- One of four soft links that hang a drone's stabilised camera under its nose and keep rotor vibration out of the picture.
- Datum: the link's axis, at mid-height.
- Fixed plate above: underside at +3.5 mm, 1.4 mm thick, 4.8 mm hole.
- Hanging plate below: top at −3.5 mm, 1.4 mm thick, 4.8 mm hole on the same axis.
- A circuit board lies 3.4 mm above the fixed plate.
- The four links carry 30 g together.
- Rotors shake the nose at 90 to 133 Hz. The hanging mass should bounce at 30 Hz or less.
- Fitted by hand without tools; it must hold in any attitude.
- Outdoors, in frost as well as summer heat.
- 400,000 a year.

A bounce of 30 Hz with 30 g allows (2π x 30)² x 0.03 / 4 = 266 N/m, or 0.27 N/mm a link. A solid rubber post in a 7 mm gap would be far stiffer, so I make a hollow ball, 8.6 mm wide and 5.1 mm high, with a 0.5 mm wall. In silicone of 30 Shore A I expect about 0.2 N/mm, still to be measured. That gives 26 Hz, and at 90 Hz about a tenth of the shake gets through. Silicone also stays soft in frost.

Each end has a 4.8 mm neck that fills the plate's hole, between a thin collar and a head, both 7.0 mm wide. The head tapers toward its tip so that it can be pulled through, and it stands 1.6 mm above the plate, clear of the board.

The ball is pressed round a core. The necks are open, 3.8 mm wide, and the silicone stretches enough to be blown off the core through one of them.

The part in build123d (millimetres):

```python
"""Gimbal damper. A thin hollow ball, with a collar and a head at each end."""

from math import atan2, cos, tan
from build123d import *

WALL = 1.4
DECK_Z = 51.4
MOUNT_Z = 43.0
DAMPER_NECK, DAMPER_HEAD, DAMPER_D, DAMPER_BALL_HIGH, DAMPER_WALL = 4.8, 7.0, 8.6, 5.1, 0.5


def flipped(plan, x=1, y=1):
    return [(x * c[0], y * c[1], *c[2:]) for c in plan]


def corners_of(plan):
    """Each corner with its radius, the ways in and out, and the angle by which the outline turns there, counter-clockwise."""
    if sum(a[0] * b[1] - a[1] * b[0] for a, b in zip(plan, plan[1:] + plan[:1])) < 0:
        plan = plan[::-1]
    for before, here, after in zip(plan[-1:] + plan[:-1], plan, plan[1:] + plan[:1]):
        at = Vector(*here[:2])
        into, out = (at - Vector(*before[:2])).normalized(), (Vector(*after[:2]) - at).normalized()
        yield at, here[2] if len(here) > 2 else 0, into, out, atan2(into.cross(out).Z, into.dot(out))


def outline(plan, z=0):
    """The face inside a plan, at height z."""
    bends = []
    for at, radius, into, out, turn in corners_of(plan):
        at, reach = at + Vector(0, 0, z), radius * tan(abs(turn) / 2)
        start, end, middle = at - into * reach, at + out * reach, None
        if radius:
            middle = at + (out - into).normalized() * (radius / cos(turn / 2) - radius)
        if bends and radius and bends[-1][3] == round(radius / turn * abs(turn), 6) and (bends[-1][2] - start).length < 1e-6:
            bends[-1][1:3] = start, end
        else:
            bends.append([start, middle, end, round(radius / turn * abs(turn), 6)])
    edges = []
    for (start, middle, end, _), after in zip(bends, bends[1:] + bends[:1]):
        if middle:
            edges.append(Edge.make_three_point_arc(start, middle, end))
        if (after[0] - end).length > 1e-6:
            edges.append(Edge.make_line(end, after[0]))
    return Face(Wire(edges))


def turn_about_z(section, mode=Mode.ADD):
    """Revolves a section of corners (radius, z)."""
    revolve(Plane.XZ * outline(section), Axis.Z, mode=mode)


def damper_levels():
    """From the damper's waist: the ball's shoulder, the collar's face, and the head's face and tip."""
    face = (DECK_Z - MOUNT_Z - WALL) / 2
    return DAMPER_BALL_HIGH / 2, face, face + WALL, face + WALL + 1.6


def damper_blank():
    (ball, face, catch, tip), neck, head = damper_levels(), DAMPER_NECK / 2, DAMPER_HEAD / 2
    half = [(0, tip), (neck, tip), (head, catch + 0.6), (head, catch), (neck, catch), (neck, face), (head, face), (head, face - DAMPER_WALL), (neck, face - DAMPER_WALL),
            (neck, ball, 0.2), (DAMPER_D / 2, ball, 1.55)]
    with BuildPart() as blank:
        turn_about_z([*half, *flipped(half, 1, -1)[::-1]])
    return blank.part


def damper_core(reach=1):
    (ball, _, _, tip), neck = damper_levels(), DAMPER_NECK / 2 - DAMPER_WALL
    half = [(0, tip + reach), (neck, tip + reach), (neck, ball - DAMPER_WALL, 0.7), (DAMPER_D / 2 - DAMPER_WALL, ball - DAMPER_WALL, 1.05)]
    with BuildPart() as core:
        turn_about_z([*half, *flipped(half, 1, -1)[::-1]])
    return core.part


with BuildPart() as damper:
    add(damper_blank())
    add(damper_core(), mode=Mode.SUBTRACT)

result = damper.part
```
